- Slack cables and air tubes lie above a fast belt in a robot arm. This part keeps them off it.
- Datum: midway between two posts, at the level of their tops; x runs along the belt.
- Posts: x = ±35 mm, each with an M6 thread in its top.
- Belt: its two runs pass outside the posts, from 5 to 20 mm below their tops. Their outer faces are 37.6 mm from the centreline at x = −47 and 32.3 mm at x = +47. Belt speed 13 m/s.
- The centrelines of the slack lie between x = −46 and +25.
- Room: 55 mm each way along x, 55 mm to each side; connectors hang 26 mm above the post tops.
- Load: the weight of a few light lines.
- Dry, under a cover. 600 a year.

The lines could touch the belt from above or slip down beside it, so the guard is a channel with its open side down. It is laser cut from 2 mm 5052-H32 and folded four times, with 2 mm inside radii that this soft sheet takes without cracking.

Inside, it is 84 mm wide. The belt is widest at x = −47, where 42 − 37.6 leaves 4.4 mm. The sides are 22 mm deep over the back, so they end 20 mm below the post tops, level with the belt's lower edge. The back itself clears the belt's upper edge by 5 mm.

A channel 94 mm long reaches under the centre of every line, but the outermost, at x = −46, lies only 1 mm from the channel's end. Off a plain end, this slack line can slip onto the belt, and it rubs on the cut edge. So the back is carried on at that end and turned up, with a 2 mm inside radius, into a lip 76 mm wide and 10 mm high, its outer face at x = −53. That keeps within the room, and leaves 14 mm under the connectors. The other end has the same lip, as the guard can go back on either way round after work on the belt. A line that leans on a lip can touch the cut edges at the lip's ends, so the blank's edges are rounded before it is folded. At the sides, the rounded outer bends give the lines no sharp edge to rub on. Two 6.6 mm holes take the post screws, so the guard lifts off when the belt needs attention.

CAD program (build123d, mm):

```python
"""Belt guard. A channel over the belt; the slack lines lie on its back, z = 0, between two lips. Drawn upside down: z points down, and the post tops are at z = 2."""

from build123d import *

ADD = Mode.ADD
CUT = Mode.SUBTRACT
CENTRE = [(0, 0)]
CLEARANCE = {3: 3.4, 4: 4.5, 5: 5.5, 6: 6.6}  # ISO 273 medium
SHEET = 2
GUARD_LENGTH = 94
GUARD_HALF = 44
GUARD_DEPTH = 22
GUARD_POSTS = [(-35, 0), (35, 0)]
LIP_X = 53  # the outer face of the lip at each end, which keeps the lines from slipping off
LIP_HALF = 38
LIP_HEIGHT = 10


def polygon(points, radii=()):
    face = Face(Wire.make_polygon(points))
    for point, radius in zip(points, radii):
        if radius:
            face = face.fillet_2d(radius, [face.vertices().sort_by_distance(point)[0]])
    return face


def rounds(d, z0, z1, points=CENTRE, mode=ADD, on=Plane.XY):
    with Locations(*[on.location * Location((x, y, (z0 + z1) / 2)) for x, y in points]):
        Cylinder(d / 2, abs(z1 - z0), mode=mode)


def holes(d, z0, z1, points=CENTRE, on=Plane.XY):
    rounds(d, z0, z1, points, CUT, on)


side = [(GUARD_HALF, 0), (GUARD_HALF, GUARD_DEPTH), (GUARD_HALF - SHEET, GUARD_DEPTH), (GUARD_HALF - SHEET, SHEET)]
section = [(-GUARD_LENGTH / 2, y, z) for y, z in side + [(-y, z) for y, z in side[::-1]]]
lip = [(GUARD_LENGTH / 2, 0), (LIP_X - SHEET, 0), (LIP_X - SHEET, -LIP_HEIGHT), (LIP_X, -LIP_HEIGHT), (LIP_X, SHEET), (GUARD_LENGTH / 2, SHEET)]
with BuildPart() as guard:
    extrude(polygon(section, (2 * SHEET, 0, 0, SHEET, SHEET, 0, 0, 2 * SHEET)), GUARD_LENGTH, dir=(1, 0, 0))
    for way in (-1, 1):
        extrude(polygon([(way * x, -LIP_HALF, z) for x, z in lip], (0, SHEET, 0, 0, 2 * SHEET, 0)), 2 * LIP_HALF, dir=(0, 1, 0))
    holes(CLEARANCE[6], 0, SHEET, GUARD_POSTS)

result = guard.part
```
